- Brings a connection of a welded stainless water bath out through the wall of a cabinet. Six identical ones serve drain, overflow, two level-gauge ports and both ends of a cooling coil.
- Datum: inner face of the tank's end wall, 1.5 mm thick. The cabinet's outer face is at 80 mm, with a 16 mm hole.
- Four pipes start at the datum, in 14.2 mm holes. Two start on the wall's outer face, over coil ends 7 mm across that stand out 3 mm.
- Outside, each takes a G1/8 fitting with 7 mm of thread and a flat sealing ring 13.5 mm across. The ring must clear the cabinet.
- Water at 90 °C, or tap water at 4 bar. A hand may push sideways with 50 N, 60 mm beyond the pipe's end.
- 360 a year.

The outer end of this pipe asks for thick tube. The sealing ring is 13.5 mm across, so the end face must be at least that wide, and a G1/8 thread needs metal round it. Tube of 14 × 3 mm gives both: the thread keeps 2.1 mm of wall, and no boss has to be welded on. The 8 mm bore also slips over the 7 mm coil ends.

It is 304 steel, like the tank, so it can be welded to it and stand hot water. Each piece is sawn to 83 mm and tapped 12 mm deep, well past the 7 mm of the fitting. With the thicker end wall asked for below, the pipes end 3 or 6 mm outside the cabinet, and the ring seats on the pipe, clear of the sheet.

A sideways push is worst at the tank wall: 50 × 143 / 241 ≈ 30 MPa, which the tube takes easily. The wall itself does not: round the pipe its 1.5 mm sheet bends at about 3 × 7150 / (π × 7 × 1.5²) ≈ 430 MPa, twice the 210 MPa at which 304 yields. So the tank's designer is asked for an end wall 3 mm thick, outward from the datum, which brings it down to 3 × 7150 / (π × 7 × 3²) ≈ 110 MPa, and for coil ends 1.5 mm longer, so that they still stand out 3 mm. The two pipes over them then end at 3 + 83 = 86 mm, 6 mm outside the cabinet, and the same pipe serves all six places. One length for all six means one saw stop and one tapping jig for 360 pieces a year.

CAD program (FreeCAD, mm):

```python
"""Tank pipe."""

import FreeCAD as App
import Part
from FreeCAD import Vector

Z = Vector(0, 0, 1)
G18, G18_PITCH = 9.728, 0.907  # G1/8 pipe thread, ISO 228
RIGHT = 505
TANK_AT = (350, 420)
TANK_L = 150
TANK_PIPE = (14, 3)
PIPE_L = RIGHT + 3 - TANK_AT[0] - TANK_L / 2


def tapped(piece, point, way, d, depth, pitch):
    """Blind thread, drilled three pitches deeper."""
    core, deep = round(d - pitch, 1) / 2, depth + 3 * pitch
    piece = piece.cut(Part.makeCylinder(d / 2, depth, point, way))
    piece = piece.cut(Part.makeCylinder(core, deep, point, way))
    return piece.cut(Part.makeCone(core, 0, 0.6 * core, point + way * deep, way))


def sleeve(bore, d, length):
    return Part.makeCylinder(d / 2, length).cut(Part.makeCylinder(bore / 2, length))


PIPE_TAP = 12

d, wall = TANK_PIPE
tube = sleeve(d - 2 * wall, d, PIPE_L)
tube = tapped(tube, Vector(0, 0, PIPE_L), -Z, G18, PIPE_TAP, G18_PITCH)

result = tube
Part.show(result)
```
